The two folding blades of a drone propeller pivot on bolts between a lower hub and this upper plate.

- Datum: the rotor axis, at the top of the hub's boss, which measures 50 × 36 mm.
- Four M5 screws pass down through the plate into boss and motor, at (±11, ±11).
- The blade bolts have 10 mm shoulders at (±45, 0). The shoulders end 6 mm above the datum, where washer and nut follow.
- Below the plate, round each bolt, lie a 20 mm disc spring and friction washers of 34 mm.
- At 2,850 rpm a 0.29 kg blade, with its mass centred near 0.3 m, pulls outward with 7.7 kN. The plate takes half.
- The bolts must not work loose sideways in the plate.
- Number needed: 1,600 a year.

The bolt shoulders end 6 mm above the boss, so the plate is 6 mm thick and the nut's washer lands level with its face. It is cut from 6061-T6 sheet by laser.

Each bolt pulls with 3.9 kN. On a 10 × 6 mm bearing face that is 65 MPa, which the alloy carries. Between the bolts the two pulls meet as plain tension. At the weakest line, through two screw holes, 33 × 6 mm remain and see 20 MPa.

The outline is a simple round-ended bar, 44 mm wide and 134 mm long. It covers the 34 mm friction washers with 5 mm to spare and leaves 17 mm of metal outside each bolt.

The M5 holes are cut straight to 5.5 mm, and so is a 10 mm hole in the middle. A laser edge is too rough and tapered for the blade bolts, so those two holes are drilled and reamed to 10 mm in a jig.

The part in FreeCAD (millimetres):

```python
"""Hub plate."""

import FreeCAD as App
import Part
from FreeCAD import Vector

HUB_SCREWS = [(x, y) for x in (-11, 11) for y in (-11, 11)]
HUB_PLATE_T = 6
HUB_W = 44
BLADE_X = 45
PIVOT_D = 10
DOWN = Vector(0, 0, -1)

HUB_PLATE_HOLES = [(x, 0) for x in (-BLADE_X, BLADE_X)]  # reamed


def hub_plate_outline():
    r = HUB_W / 2
    a, b = Vector(-BLADE_X, -r, 0), Vector(BLADE_X, -r, 0)
    c, d = Vector(BLADE_X, r, 0), Vector(-BLADE_X, r, 0)
    edges = [
        Part.LineSegment(a, b).toShape(),
        Part.Arc(b, Vector(BLADE_X + r, 0, 0), c).toShape(),
        Part.LineSegment(c, d).toShape(),
        Part.Arc(d, Vector(-BLADE_X - r, 0, 0), a).toShape(),
    ]
    return Part.Face(Part.Wire(edges))


plate = hub_plate_outline().extrude(Vector(0, 0, HUB_PLATE_T))
for spots, d in ((HUB_SCREWS, 5.5), ([(0, 0)], 10), (HUB_PLATE_HOLES, PIVOT_D)):
    for x, y in spots:
        plate = plate.cut(Part.makeCylinder(d / 2, HUB_PLATE_T, Vector(x, y, HUB_PLATE_T), DOWN))

result = plate
Part.show(result)
```
